Datum: centre of the mounting face, X forward, Z up. All in mm.

- Carries a six-axis arm's first joint and houses its incoming leads.
- Below: pedestal with four M16 on a 260 square and 8 mm pins at (90, 144) and (−90, −144).
- Above: reducer output at Z 195, pilot 160, eight M10 on a 118 circle screwed from below, a 10 mm pin at x 59. Its grease drains at y −64.
- A 40 mm cable tube passes up the axis; its flange has three M4 on a 53 circle.
- The earth lug's M6 screw goes up into the ceiling of the lead space, at x −42.
- An 8 mm gauge key sets the joint's zero: it drops into a notch in the rim at y 130 and one in the skirt.
- The turning skirt above starts at Z 235.
- Rear: connector panel, 136 square, at x −200, Z 92, four M5 on a 120 square. Side: battery cover, 64 by 124, at x −156, y −72.5, Z 92, four M4 at 40 by 112.
- An M20 stop pin stands at x −177 and takes 6.9 kN sideways.
- Tilting peak 1,029 N m; about 110 kg above.
- 100 a year, indoors.

This is a hollow drum with a box behind it, and a single casting gives both without welding. I use grey iron: the base never moves, so its mass does no harm. One core forms the whole inside and leaves a wall of about 10 mm.

The foot is 320 mm square and 22 mm thick at the bolt seats. The reducer stands on a 20 mm floor between Z 175 and 195, so its M10 screws go in from below. O-ring recesses round the cable tube and the drain keep grease out of the lead space, and the drain leads to a plugged outlet in the side.

The stop pin needs more than a thin rim. Its post starts at Z 160, runs into the drum's wall and stands on the connector box, so the 6.9 kN goes into both. The rim is milled at Z 230, which leaves 5 mm under the skirt.

The model, in CadQuery:

```python
"""Base."""

import math
import cadquery as cq

PITCH = {3: 0.5, 4: 0.7, 5: 0.8, 6: 1, 8: 1.25, 10: 1.5, 12: 1.75, 16: 2, 20: 2.5, 32: 1.5}
CLEAR = {3: 3.4, 4: 4.5, 5: 5.5, 6: 6.6, 8: 9, 10: 11, 12: 13.5, 16: 18}
DOWELS = {3: 8, 6: 12, 8: 16, 10: 20}  # ISO 2338 dowels and diamond pins: diameter, length; each stands half out
LEAD_IN = 0.5
SEAL_RECESS = 1.6
PLUG_THREAD = 18
DRAIN_D = 6
DRAIN_SEAL = 8
ZERO_KEY = 8
DRAFT = 1.5
STOCK = 3  # machining stock on castings
CENTRE = [(0, 0)]


def ring(diameter, count, start=0.0):
    angles = [math.radians(start + 360 * k / count) for k in range(count)]
    return [(diameter / 2 * math.cos(a), diameter / 2 * math.sin(a)) for a in angles]


def corners(dx, dy):
    return [(i * dx / 2, j * dy / 2) for i, j in ((1, 1), (-1, 1), (-1, -1), (1, -1))]


def oblong(length, width, radius):
    return cq.Sketch().rect(length, width).vertices().fillet(radius)


def profile(points, corner, radius):
    """A (radius, height) profile with one rounded corner."""
    return (
        cq.Sketch()
        .polygon([*points, points[0]])
        .vertices(cq.selectors.NearestToPointSelector((*corner, 0)))
        .fillet(radius)
    )


def revolved(points, plane, spots):
    """The solids of a (radius, height) profile about the plane's normal, one at each spot."""
    body = cq.Workplane("XZ").polyline(points).close().revolve(360, (0, 0), (0, 1)).val()
    return cq.Workplane(plane).pushPoints(spots).eachpoint(lambda loc: body.moved(loc), True)


def tap_drill(d):
    return round(d - PITCH[d] + 0.001, 1)


def bore(plane, spots, d, top, bottom):
    return cq.Workplane(plane).workplane(offset=bottom).pushPoints(spots).circle(d / 2).extrude(top - bottom)


def pocket(plane, spots, size, top, bottom):
    return cq.Workplane(plane).workplane(offset=bottom).pushPoints(spots).placeSketch(oblong(*size)).extrude(top - bottom)


def seat(plane, spots, d, top, bottom):
    r = d / 2
    return revolved([(0, bottom), (r, bottom), (r, top - LEAD_IN), (r + LEAD_IN, top), (0, top)], plane, spots)


def tap(plane, spots, d, top, bottom):
    r, core, floor = d / 2, tap_drill(d) / 2, bottom - 2 * PITCH[d]
    return revolved([(0, floor - 0.6 * core), (core, floor), (core, bottom), (r, bottom), (r, top), (0, top)], plane, spots)


def tap_port(plane, spots, d, top, bottom):
    r, core, end = d / 2, tap_drill(d) / 2, top - PLUG_THREAD
    return revolved([(0, bottom - 0.6 * core), (core, bottom), (core, end), (r, end), (r, top), (0, top)], plane, spots)


J1_Z = 195
J1_OUTPUT = 160
J1_CARRIER_HOLES = ring(118, 8, 22.5)
J1_DOWEL, J1_DRAIN = (59, 0), (0, -64)
TUBE_D = 40
FOOT, FOOT_HIGH, FOOT_HOLES = 320, 22, corners(260, 260)
FOOT_PINS = corners(180, 288)
BASE_RIM_Z, BASE_CEILING_Z = 230, 175
PANEL_X, PANEL_Z = 200, 92  # the connector panel at the back
PANEL_HOLES = corners(120, 120)
STOP_X, BUFFER_THREAD, BUFFER_STUD = -177, 20, 30
STOP_POST, STOP_POST_Z = [(-125, 38), (1 - PANEL_X, 55)], 160  # one side of the J1 stop's post, which runs into the wall and stands on the connector box
TUBE_HOLES, EARTH_AT = ring(53, 3), (-42, 0)
J1_OUTLET_Z, J1_OUTLET_R = 186, 138
HATCH_Y, HATCH_SIZE, HATCH_HOLES = 72.5, (64, 124), corners(40, 112)  # the encoder cell's own cover
OUTPUT_SEAL = 50  # the O-ring that keeps a reducer's grease from its output screws

UNDERSIDE = cq.Plane(origin=(0, 0, 0), xDir=(1, 0, 0), normal=(0, 0, -1))
PANEL = cq.Plane(origin=(0, 0, PANEL_Z), xDir=(0, 1, 0), normal=(-1, 0, 0))
HATCH = cq.Plane(origin=(-156, 0, PANEL_Z), xDir=(1, 0, 0), normal=(0, -1, 0))

# outer casting
foot = (
    cq.Workplane("XY", origin=(0, 0, -STOCK))
    .placeSketch(oblong(FOOT, FOOT, 30))
    .extrude(FOOT_HIGH + STOCK + 2, taper=DRAFT)
)
column = (
    cq.Workplane("XZ")
    .placeSketch(
        profile(
            [
                (0, 0),
                (150, 0),
                (150, FOOT_HIGH + 2),
                (142, FOOT_HIGH + 10),
                (135, BASE_RIM_Z + STOCK),
                (125, BASE_RIM_Z + STOCK),
                (123, J1_Z - 1),
                (94, J1_Z - 1),
                (91, J1_Z + 5),
                (0, J1_Z + 5),
            ],
            (123, J1_Z - 1),
            4,
        )
    )
    .revolve(360, (0, 0), (0, 1))
)
connector_box = (
    cq.Workplane("XY", origin=(54.5 - PANEL_X, 0, -STOCK))
    .placeSketch(oblong(120, 156, 8))
    .extrude(172, taper=DRAFT)
)
post_points = [*STOP_POST, *((x, -y) for x, y in STOP_POST[::-1])]
stop_post = (
    cq.Workplane("XY", origin=(0, 0, STOP_POST_Z))
    .placeSketch(cq.Sketch().polygon([*post_points, post_points[0]]).vertices("<X").fillet(6))
    .extrude(BASE_RIM_Z + STOCK - STOP_POST_Z, taper=DRAFT)
)
outer = foot.union(column).union(connector_box).union(stop_post)

# rooms
main_room = (
    cq.Workplane("XZ")
    .placeSketch(
        profile(
            [
                (0, -30),
                (130, -30),
                (132, -STOCK),
                (127, BASE_CEILING_Z + 3),
                (76, BASE_CEILING_Z + 3),
                (72, BASE_CEILING_Z - STOCK),
                (0, BASE_CEILING_Z - STOCK),
            ],
            (127, BASE_CEILING_Z + 3),
            10,
        )
    )
    .revolve(360, (0, 0), (0, 1))
)
connector_room = pocket("XY", [(71 - PANEL_X, 0)], (110, 132, 6), 160, 8)
rooms = main_room.union(connector_room)

cuts = [
    # foot face, ceiling and the holes from below
    pocket(UNDERSIDE, [(-20, 0)], (430, 380, 26), STOCK + 1, 0),
    bore(UNDERSIDE, CENTRE, 144, STOCK + 1 - BASE_CEILING_Z, -BASE_CEILING_Z),
    bore(UNDERSIDE, CENTRE, TUBE_D + 5, -BASE_CEILING_Z, -BASE_CEILING_Z - SEAL_RECESS),
    tap(UNDERSIDE, [EARTH_AT], 6, -BASE_CEILING_Z, -BASE_CEILING_Z - 11),
    bore(UNDERSIDE, FOOT_HOLES, CLEAR[16], 0, -FOOT_HIGH - STOCK),
    bore(UNDERSIDE, FOOT_PINS, 8, 0, -FOOT_HIGH - 2 * STOCK),
    tap(UNDERSIDE, TUBE_HOLES, 4, -BASE_CEILING_Z, -BASE_CEILING_Z - 10),
    # rim and stop post
    pocket("XY", [(-30, 0)], (390, 320, 26), BASE_RIM_Z + STOCK + 1, BASE_RIM_Z),
    # reducer land, pilot and O-ring, tube bore
    bore("XY", CENTRE, 186, J1_Z + 3 + STOCK, J1_Z + 3),
    seat("XY", CENTRE, J1_OUTPUT, J1_Z + 3, J1_Z),
    bore("XY", CENTRE, OUTPUT_SEAL + 4, J1_Z, J1_Z - SEAL_RECESS),
    seat("XY", CENTRE, TUBE_D, J1_Z - SEAL_RECESS, BASE_CEILING_Z - 1),
    # bolt seats
    bore("XY", FOOT_HOLES, 34, FOOT_HIGH + STOCK, FOOT_HIGH),
    # reducer screws and dowel
    bore("XY", J1_CARRIER_HOLES, CLEAR[10], J1_Z, BASE_CEILING_Z - 1),
    bore("XY", [J1_DOWEL], 10, J1_Z, J1_Z - DOWELS[10] / 2 - 1),
    # drain O-ring and drain
    bore("XY", [J1_DRAIN], DRAIN_SEAL + 4, J1_Z, J1_Z - SEAL_RECESS),
    bore("XY", [J1_DRAIN], DRAIN_D, J1_Z, J1_OUTLET_Z),
    # zero notch, half as deep as it is wide
    cq.Workplane("XY", origin=(0, 130, BASE_RIM_Z)).slot2D(26, ZERO_KEY, 90).extrude(-ZERO_KEY / 2),
    # stop buffer
    tap("XY", [(STOP_X, 0)], BUFFER_THREAD, BASE_RIM_Z, BASE_RIM_Z - BUFFER_STUD - 4),
    # panel face, window and screws
    pocket(PANEL, CENTRE, (210, 250, 26), PANEL_X + 8, PANEL_X),
    pocket(PANEL, CENTRE, (104, 116, 12), PANEL_X, PANEL_X - 18),
    tap(PANEL, PANEL_HOLES, 5, PANEL_X, PANEL_X - 10),
    # hatch bed, window and screws
    pocket(HATCH, CENTRE, (HATCH_SIZE[0] + 4, HATCH_SIZE[1] + 4, 11), HATCH_Y + 10, HATCH_Y),
    pocket(HATCH, CENTRE, (54, 102, 11), HATCH_Y, HATCH_Y - 10),
    bore(HATCH, HATCH_HOLES, 4, HATCH_Y, HATCH_Y - 8),
    # grease outlet
    tap_port("XZ", [(0, J1_OUTLET_Z)], 10, J1_OUTLET_R, -J1_DRAIN[1] - 3),
]

part = outer.cut(rooms)
for cut in cuts:
    part = part.cut(cut, clean=False)

result = part
```
